A steel arm 10 mm thick rocks on a pin and carries a robot's drive wheel at one end and a castor at the other. This part gives the arm its bearing.
- Welded into the arm, in a hole cut to suit; the arm's edge passes 30 below the pin's axis and 40 above
- Holds two bought flanged bushes for a 20 mm pin: outside 23, 16.5 long with a flange 30 × 1.5
- Sits between two lugs 45.2 apart, with a 1 mm shim at each side
- Load 3.5 kN across the pin; a few degrees of slow rocking
- Dusty floors, no regular greasing

The arm alone is too thin to guide a pin, so the bearing needs length. Between the lugs I have 45.2 mm. Two shims and two bush flanges take 5, and 40 for the boss leaves 0.2 mm of play.

It is turned from S235 bar, which welds readily to the arm. At 38 mm outside, the wall round the bushes is 7.5 mm, and some 11 mm of arm remains below it. Welding will shrink and tilt the bore, and a reamer would follow the tilt. So the bore is left at 22 until the boss is welded in, then bored true, square to the arm, and reamed to 23 in one pass for both bushes. The model shows the finished boss, with the bore at 23; for welding it is turned with a bore of 22.

Each bush reaches 15 mm into the bore, which backs it over 13.8 mm, behind the chamfer at its mouth. The mean pressure is 3500 / (20 × 27.6) = 6.3 MPa. The wheel stands outboard of the arm and can triple that on one bush, still little for a dry one. A 1 mm chamfer breaks each outer edge.

Each end of the bore has a chamfer of 1.2 mm at 45°, cut after reaming. The bushes have a radius of up to 1 mm under the flange, which on a sharp edge would hold the flanges off the boss and use up the 0.2 mm of play.

The model, in FreeCAD:

```python
"""Rocker boss."""

import FreeCAD as App
import Part
from FreeCAD import Vector

BOSS_D = 38
BOSS_L = 40
BUSH_D = 23  # as reamed in the arm; the boss is welded in with its bore at 22
BUSH_CHAMFER = 1.2  # clears the radius under a bush's flange; cut after reaming
OUTSIDE_D = BOSS_D - 0.1
OUTSIDE_CHAMFER = 1

boss = Part.makeCylinder(OUTSIDE_D / 2, BOSS_L, Vector(0, 0, -BOSS_L / 2))
rims = [e for e in boss.Edges if isinstance(e.Curve, Part.Circle)]
boss = boss.makeChamfer(OUTSIDE_CHAMFER, rims)

boss = boss.cut(Part.makeCylinder(BUSH_D / 2, BOSS_L + 2, Vector(0, 0, -BOSS_L / 2 - 1)))
bore_ends = [e for e in boss.Edges if isinstance(e.Curve, Part.Circle) and abs(e.Curve.Radius - BUSH_D / 2) < 1e-4]
boss = boss.makeChamfer(BUSH_CHAMFER, bore_ends)  # both ends of the bore

result = boss
Part.show(result)
```
